Fitters reach the cooling-water valve and hoses of a process machine through a hatch in its rear wall. A seal is needed between hatch and wall, to keep out powder and the water used for wiping down.

- The wall's opening is 314 x 484 mm with corners of radius 30. Its centre is the datum.
- The flat cover is 390 x 560 mm with corners of radius 55, on the same centre.
- M6 screws pass through at x = ±180 with y = 0 and ±200, and at x = 0 with y = ±260.
- Screwed down, the cover stands 1 mm off the wall.
- The seal must stay on the cover when this is lifted away, and must not show beyond its edge.
- Room air up to 30 °C, no pressure.
- 12 a year.

There is no pressure to hold, only dust and wiping water, so a soft closed-cell foam will do. It is 1.5 mm thick when free. The 1 mm gap squeezes it by a third, which light sheet metal can do with eight screws.

The foam is self-adhesive and is stuck to the cover, so it cannot fall into the machine during service. It is cut straight from sheet: a punching die would not pay for twelve a year.

The outline is 386 x 556 mm, 2 mm short of the cover on each side, so that the foam stays out of sight. The window equals the wall's opening. This leaves a frame 36 mm wide. The 6.6 mm screw holes lie within it, with at least 14 mm of unbroken foam between each hole and the opening, so water that gets under a screw's head still meets foam on its way to the opening.

The part in build123d (millimetres):

```python
"""Water hatch gasket."""

from build123d import *

CLEAR = {4: 4.5, 5: 5.5, 6: 6.6, 8: 9, 10: 11, 12: 13.5, 16: 17.5, 20: 22}  # clearance holes
PANEL_R = 55
PANEL_LAP = 38
PANEL_EDGE = (15, 20)
FOAM_T = 1.5
FOAM_INSET = 2
WATER_HATCH_SIZE = (390, 560)
WATER_HATCH_PITCH = 200
DOWN = (Align.CENTER, Align.CENTER, Align.MAX)


def rounded(w, h, r, at=Pos(), wall=0):
    """A rectangle with round corners; with a wall, a hollow section."""
    with BuildSketch(Plane(at)) as sketch:
        RectangleRounded(w, h, r)
        if wall:
            RectangleRounded(w - 2 * wall, h - 2 * wall, r - wall, mode=Mode.SUBTRACT)
    return sketch.sketch


def drill(places, d, depth):
    """Holes that run into the piece against each place's z."""
    with Locations(*places):
        Cylinder(d / 2, depth, align=DOWN, mode=Mode.SUBTRACT)


WATER_OPENING = (*[side - 2 * PANEL_LAP for side in WATER_HATCH_SIZE], 30)
WATER_HATCH_HOLES = [Pos(s * (WATER_HATCH_SIZE[0] / 2 - PANEL_EDGE[0]), k * WATER_HATCH_PITCH) for s in (-1, 1) for k in (-1, 0, 1)] + [Pos(0, s * (WATER_HATCH_SIZE[1] / 2 - PANEL_EDGE[1])) for s in (-1, 1)]


def cover_gasket(w, h, r, opening, holes):
    """Stuck under a screwed cover, round the opening (width, height, radius) that this shuts."""
    with BuildPart() as gasket:
        extrude(rounded(w - 2 * FOAM_INSET, h - 2 * FOAM_INSET, r), -FOAM_T)
        extrude(rounded(*opening), -FOAM_T, mode=Mode.SUBTRACT)
        drill(holes, CLEAR[6], FOAM_T)
    return gasket.part


result = cover_gasket(*WATER_HATCH_SIZE, PANEL_R, WATER_OPENING, WATER_HATCH_HOLES)
```
